Two of these stand on a laminator's side plate, one at each side of a block that slides up and down with the upper roller's bearing. A bridge across their tops carries the lifting screw. Heights are measured down from the bridge's underside.

- Block: 70 mm wide, 25 mm thick, 80 mm tall, its middle plane 17.5 mm off the plate. With its keeper it uses the space from 0 to 111 mm.
- It slides freely without rattling front to back, is held endwise, and may lean 0.85 degrees when one roller end is raised alone.
- Side plate: 8 mm thick, with M8 threads at 35 and 90 mm and 6 mm dowels at 50 and 105 mm, all on a line 43.65 mm from the block's centre. The dowels stand out 12 mm.
- Bridge: 35 mm wide, 15 mm thick, held down by one M8 screw on the same line.
- Load: 1.5 kN upward from the bridge.
- The lower bearing seat begins at 160 mm.
- 4,800 a year.

Bright S235 flat bar, 35 x 25 mm, already has good outside faces, so only the working features need cutting. It is sawn to 115 mm, enough to cover the block over its whole travel, and the top end is faced for the bridge.

One milled groove does both guiding jobs. Its floor guides the block front to back, with 0.3 mm of play shared between the pair. Its lips, 4 mm deep, hold the block endwise. The groove is 26.6 mm wide for a 25 mm block: leaning 0.85 degrees, an 80 mm block needs 80 × 0.0148 = 1.2 mm, so the 1.6 mm of room keeps it from jamming.

Two reamed 6.02 mm holes slip over the dowels, which set the position and take the upward load in shear. Two 9 mm holes pass the M8 clamping screws. The M8 thread in the top is 18 mm deep, and its drilled end stops above the first cross hole.

The part in OpenSCAD (millimetres):

```openscad
// Guide.

$fn = 96;

block_t = 25;
guide_w = 25;
guide_t = 35;
guide_l = 115;
guide_holes = [35, 90];
guide_dowels = [50, 105];
guide_lip = 4;    // the lips hold a block endwise,
rock_play = 1.6;  // and let it rock when one end is raised alone
dowel_slip = 6.02;
thread = 8;
clear = 9;        // M8 clearance holes
tap_drill = 6.8;
tap_depth = 18;   // blind M8 holes
drill_depth = 23;
eps = 0.01;

module profile() {
    slot_w = block_t + rock_play;
    difference() {
        square([guide_t, guide_w], center = true);
        translate([-slot_w / 2, guide_w / 2 - guide_lip])
            square([slot_w, guide_lip + eps]);
    }
}

module side_holes(d, places) {
    for (down = places)
        translate([0, 0, -down])
            rotate([0, 90, 0])
                cylinder(d = d, h = guide_t + 2 * eps, center = true);
}

module tapped_hole() {
    translate([0, 0, -tap_depth])
        cylinder(d = thread, h = tap_depth + eps);
    translate([0, 0, -drill_depth])
        cylinder(d = tap_drill, h = drill_depth);
}

module guide() {
    difference() {
        translate([0, 0, -guide_l])
            linear_extrude(guide_l)
                profile();
        side_holes(clear, guide_holes);
        side_holes(dowel_slip, guide_dowels);
        tapped_hole();
    }
}

guide();
```
